The moving table of a ball screw slide: 100 kg payload, 2,150 N thrust, 600 a year. Datum: front face y = 0, guide block tops z = 0, centreline x = 0.

- Four blocks, 34 wide, at x = ±52.5, y = 45 and 116; M4 threads on 26 mm squares.
- Ball nut, axis z = -8: body 36, 51 long; flange 58 x 10, flats 44 top and bottom, face at y = 0; six M6 on a 47 circle, at 0, 45, 135, 180, 225 and 315° from +x. It must shift 0.25 mm sideways before tightening.
- A 40 mm bumper strikes the rear face round the 20 mm screw.
- Fixed base: walls reach z = 0 at |x| = 79 to 82.5; floor z = -36, rising at 45° from |x| = 22 to 29.
- A fixed cover, roof z = 34, passes within |x| = 73, under the payload.
- Sensor flag: two M3, 20 apart, -x side, z = 12.

The cover decides the shape: a trough. The deck is 14 mm thick, and sides 12 thick rise to z = 41, 7 mm above the roof. They carry the payload on eight M6 threads.

The nut hangs in a boss of 32 mm radius, cut flat 3 mm above the base's floor. Its flange sinks into a 60 mm recess that breaks through the top. A ridge thickens the deck to 20; without it only about 2 mm would cover the upper nut screws. The nut's bore is 36.5 mm, for the sideways shift.

A milled edge 4 mm high locates the two -x blocks. The others settle under their screws. The undersides of the sides are bevelled to clear the base's walls by about 1.5 mm.

All this is one constant section, so it is extruded in 6063-T6, sawn to 150 mm and milled. From solid, over 5 kg would become about 1.8. Block seats and edge are cut first, as the datum for the rest.

CAD program (CadQuery, mm):

```python
"""Carriage. Its origin lies in the front face, level with the block seats."""

import math
import cadquery as cq

AXIS_Z = 53  # the screw's axis above the base's underside
LEAD_IN = 0.5  # chamfer at bores and on the reference edge
EDGE = 0.3  # chamfer at tapped holes
DRILL_POINT = 118
PITCH = {2.5: 0.45, 3: 0.5, 4: 0.7, 5: 0.8, 6: 1, 8: 1.25}
TAP_DRILL = {3: 2.5, 4: 3.3, 5: 4.2, 6: 5, 8: 6.8}
CLEARANCE = {2.5: 2.7, 3: 3.4, 4: 4.5, 6: 6.6, 8: 9}
RUN_OUT = 4  # pitches of drilled hole under a blind thread
SEAT_Z = 33
DIE_R = 0.5  # corners of the extrusions
RAIL_X = 52.5
BLOCK_W = 34
BLOCK_H = 28
BLOCK_HOLES = 26
BLOCK_M = 4
CARRIAGE_L, CARRIAGE_W = 150, 172
DECK_T, RIDGE_T, RIDGE_X, RIDGE_FOOT_X = 14, 20, 34.5, 40.5
SIDE_T, SIDE_H = 12, 41
BEVEL_X, BEVEL_H = 75, 4.5  # clears the base's walls
BOSS_R, BOSS_DROP, BOSS_H = 32, 10, 33  # radius, centre and flat under the deck
BLOCK_YS = (45, 116)
BLOCK_SINK_D = 8
BLOCK_GRIP = 8
DATUM_H, DATUM_Y, DATUM_R = 4, 22, 11  # reference edge for the two blocks of the -x rail: height, start and run-out
FLAG_M, FLAG_DEPTH, FLAG_PITCH, FLAG_H = 3, 6, 20, 12  # tapped in the -x side for the sensors' flag
LOAD_M, LOAD_DEPTH, LOAD_PITCH, LOAD_COUNT = 6, 12, 40, 4
FLANGE_RECESS_D = 60
NUT_SEAT_DEPTH, NUT_FLOAT = 54, 0.5  # room round the nut's body, on the diameter: the screw centres the nut before its flange is tightened
SCREW_WAY_D = 28  # extruded hollow round the screw
NUT_D = 36
FLANGE_T = 10
FLANGE_PCD = 47
FLANGE_ANGLES = (0, 45, 135, 180, 225, 315)
NUT_M = 6
NUT_TAP_DEPTH = 13
DECK_Z = SEAT_Z + BLOCK_H
NUT_Z = AXIS_Z - DECK_Z
NUT_SEAT_D = NUT_D + NUT_FLOAT
DATUM_X = RAIL_X - BLOCK_W / 2
SIDES = (-1, 1)


def ring_of(pcd, angles, centre=(0, 0)):
    return [(centre[0] + pcd / 2 * math.cos(math.radians(a)), centre[1] + pcd / 2 * math.sin(math.radians(a))) for a in angles]


def row_of(middle, pitch, count):
    return [middle + pitch * (k - (count - 1) / 2) for k in range(count)]


BLOCKS = [(s * RAIL_X, y) for s in SIDES for y in BLOCK_YS]
BLOCK_PATTERN = [(s * BLOCK_HOLES / 2, t * BLOCK_HOLES / 2) for s in SIDES for t in SIDES]
BLOCK_SCREWS = [(x + dx, y + dy) for x, y in BLOCKS for dx, dy in BLOCK_PATTERN]
LOAD_HOLES = [(s * (CARRIAGE_W - SIDE_T) / 2, y) for s in SIDES for y in row_of(CARRIAGE_L / 2, LOAD_PITCH, LOAD_COUNT)]
FLAG_HOLES = [(FLAG_H, y) for y in row_of(CARRIAGE_L / 2, FLAG_PITCH, 2)]  # (z, y)
FLANGE_HOLES = ring_of(FLANGE_PCD, FLANGE_ANGLES)


def both_halves(half):
    """A closed outline from its right half, which runs upward."""
    return [*half, *[(-x, z) for x, z in reversed(half)]]


def turned(*corners):
    """The solid that an outline of (radius, z) gives about z."""
    return cq.Workplane("XZ").polyline(corners).close().revolve(360, (0, 0, 0), (0, 1, 0)).val()


def point_of(d):
    """Length of a twist drill's point."""
    return d / 2 / math.tan(math.radians(DRILL_POINT / 2))


def bore(d, depth, lead_in=LEAD_IN):
    """A flat-bottomed hole with a chamfered mouth, from z = 0 down."""
    return turned((0, 0), (d / 2 + lead_in, 0), (d / 2, -lead_in), (d / 2, -depth), (0, -depth))


def tapped(m, depth):
    """A blind thread with its run-out and drill point, from z = 0 down."""
    core, floor = TAP_DRILL[m], depth + RUN_OUT * PITCH[m]
    return turned((0, 0), (m / 2 + EDGE, 0), (m / 2, -EDGE), (m / 2, -depth), (core / 2, -depth), (core / 2, -floor), (0, -floor - point_of(core)))


def cut_at(body, plane, points, tool):
    """The body with the tool sunk into it at each point of the plane."""
    return body.copyWorkplane(plane).pushPoints(points).cutEach(lambda loc: tool.moved(loc), True)


# deck with its ridge and sides
side = CARRIAGE_W / 2
deck = (
    cq.Workplane("XZ")
    .polyline(both_halves([(BEVEL_X, 0), (side, BEVEL_H), (side, SIDE_H), (side - SIDE_T, SIDE_H), (side - SIDE_T, DECK_T),
                           (RIDGE_FOOT_X, DECK_T), (RIDGE_X, RIDGE_T)]))
    .close()
    .extrude(-CARRIAGE_L)
    .edges("|Y")
    .filter(lambda e: abs(e.Center().z - DECK_T) < 0.01)
    .fillet(DIE_R)
)

# boss round the nut, with the reference edge on its -x side
flat_angle = math.asin((BOSS_H - BOSS_DROP) / BOSS_R)
flat_x = BOSS_R * math.cos(flat_angle)
arc_x = BOSS_R * math.cos(flat_angle / 2)
arc_z = -BOSS_DROP - BOSS_R * math.sin(flat_angle / 2)
boss = (
    cq.Workplane("XZ")
    .moveTo(-DATUM_X, 0)
    .lineTo(-DATUM_X, LEAD_IN - DATUM_H)
    .lineTo(LEAD_IN - DATUM_X, -DATUM_H)
    .lineTo(-BOSS_R, -DATUM_H)
    .lineTo(-BOSS_R, -BOSS_DROP)
    .threePointArc((-arc_x, arc_z), (-flat_x, -BOSS_H))
    .lineTo(flat_x, -BOSS_H)
    .threePointArc((arc_x, arc_z), (BOSS_R, -BOSS_DROP))
    .lineTo(BOSS_R, 0)
    .close()
    .extrude(-CARRIAGE_L)
)
datum_run_out = cq.Workplane("XY").center(-BOSS_R - DATUM_R, 0).slot2D(2 * DATUM_Y, 2 * DATUM_R, 90).extrude(-DATUM_H)

front = cq.Workplane("XZ", origin=(0, 0, NUT_Z))
screw_way = front.circle(SCREW_WAY_D / 2).extrude(-CARRIAGE_L)
flange_recess = cq.Workplane("XZ", origin=(0, 0, NUT_Z)).circle(FLANGE_RECESS_D / 2).extrude(-FLANGE_T)

carriage = deck.union(boss).cut(screw_way).cut(datum_run_out).cut(flange_recess)

# seat of the DIN 69051 nut
nut_seat = cq.Workplane("XZ", origin=(0, FLANGE_T, NUT_Z))
carriage = cut_at(carriage, nut_seat, [(0, 0)], bore(NUT_SEAT_D, NUT_SEAT_DEPTH - FLANGE_T))
carriage = cut_at(carriage, nut_seat, FLANGE_HOLES, tapped(NUT_M, NUT_TAP_DEPTH))

back = cq.Workplane("ZX", origin=(0, CARRIAGE_L, NUT_Z))
carriage = cut_at(carriage, back, [(0, 0)], bore(SCREW_WAY_D, 2 * LEAD_IN))

carriage = (
    carriage.copyWorkplane(cq.Workplane("XY", origin=(0, 0, RIDGE_T)))
    .pushPoints(BLOCK_SCREWS)
    .cboreHole(CLEARANCE[BLOCK_M], BLOCK_SINK_D, RIDGE_T - BLOCK_GRIP)
)
carriage = cut_at(carriage, cq.Workplane("XY", origin=(0, 0, SIDE_H)), LOAD_HOLES, tapped(LOAD_M, LOAD_DEPTH))
carriage = cut_at(carriage, cq.Workplane("ZY", origin=(-CARRIAGE_W / 2, 0, 0)), FLAG_HOLES, tapped(FLAG_M, FLAG_DEPTH))

result = carriage
```
